An electric furnace for zinc needs a wall along each long side, to enclose its insulating boards and bear the deck from which the pot hangs. Measured from the furnace's underside, the floor plate ends at 6 mm, the boards at 392 mm and the deck begins at 400 mm; the end plates stand 744 mm apart, and the deck's M6 screws, which reach 6 mm below it, lie 18 mm inside the wall's outer face and 300 mm either side of its middle. The boards fill the whole inside width and are pushed in from one end before its plate goes on; pot, zinc and deck weigh about 220 kg, or 1.1 kN for each wall, and 40 walls a year are needed for warm, dusty foundries.

The load is small: 1,100 N / (744 x 3 mm) = 0.5 N/mm² in a 3 mm sheet. What the wall lacks is somewhere to screw the deck down, since a 3 mm edge can't take an M6 thread.

So I fold the top inward into a 32 mm flange. It gives the deck a flat seat and holds two tapped M6 holes, 18 mm from the outer face. Three turns of thread are enough, because the deck's weight already presses it down and the screws only keep it in place. The flange also puts the load beside the wall instead of over it. At worst all of it sits on the flange's inner edge, 30.5 mm from the middle of the sheet, and bends the fold with 1,100 N x 30.5 mm / (744 x 3² / 6 mm³) = 30 N/mm², an eighth of S235's yield strength of 235 N/mm².

The two ends stay flat. Flanges there would stand in the way of the boards, which are as wide as the inside and slide in endways.

The sheet is laser-cut S235 with a single bend, welded to the floor and end plates and painted with the case. Turned round, the same part serves the opposite side.

CAD program (FreeCAD, mm):

```python
"""Furnace side."""

import math

import FreeCAD as App
import Part
from FreeCAD import Vector

DOWN = Vector(0, 0, -1)


def both(value):
    return (-value, value)


def bend_radius(t):
    return t if t < 6 else 1.5 * t


FURNACE_WIDTH = 510
FURNACE_LENGTH = 750
FURNACE_HEIGHT = 400
FURNACE_FLOOR = 6
FURNACE_SHEET = 3
LINED_Y = FURNACE_LENGTH / 2 - FURNACE_SHEET
CASE_FLANGE = 32
DECK_SCREWS = (both(FURNACE_WIDTH / 2 - 18), both(300))


def make_furnace_side():
    t = FURNACE_SHEET
    inner = bend_radius(t)
    outer = inner + t
    y = -LINED_Y

    # The bend's centre, and the middle of each of its arcs
    cx, cz = -outer, FURNACE_HEIGHT - outer
    c45 = math.cos(math.radians(45))
    outer_mid = Vector(cx + outer * c45, y, cz + outer * c45)
    inner_mid = Vector(cx + inner * c45, y, cz + inner * c45)

    # Section of the folded sheet, from the foot up the outside and back inside
    p1 = Vector(0, y, FURNACE_FLOOR)
    p2 = Vector(0, y, cz)
    p3 = Vector(cx, y, FURNACE_HEIGHT)
    p4 = Vector(-CASE_FLANGE, y, FURNACE_HEIGHT)
    p5 = Vector(-CASE_FLANGE, y, FURNACE_HEIGHT - t)
    p6 = Vector(cx, y, FURNACE_HEIGHT - t)
    p7 = Vector(-t, y, cz)
    p8 = Vector(-t, y, FURNACE_FLOOR)
    section = Part.Wire([
        Part.LineSegment(p1, p2).toShape(),
        Part.Arc(p2, outer_mid, p3).toShape(),
        Part.LineSegment(p3, p4).toShape(),
        Part.LineSegment(p4, p5).toShape(),
        Part.LineSegment(p5, p6).toShape(),
        Part.Arc(p6, inner_mid, p7).toShape(),
        Part.LineSegment(p7, p8).toShape(),
        Part.LineSegment(p8, p1).toShape(),
    ])
    piece = Part.Face(section).extrude(Vector(0, 2 * LINED_Y, 0))

    # Deck screw holes in the flange
    for screw_y in DECK_SCREWS[1]:
        piece = piece.cut(Part.makeCylinder(6 / 2, t, Vector(-18, screw_y, FURNACE_HEIGHT), DOWN))
    return piece


result = make_furnace_side()
Part.show(result)
```
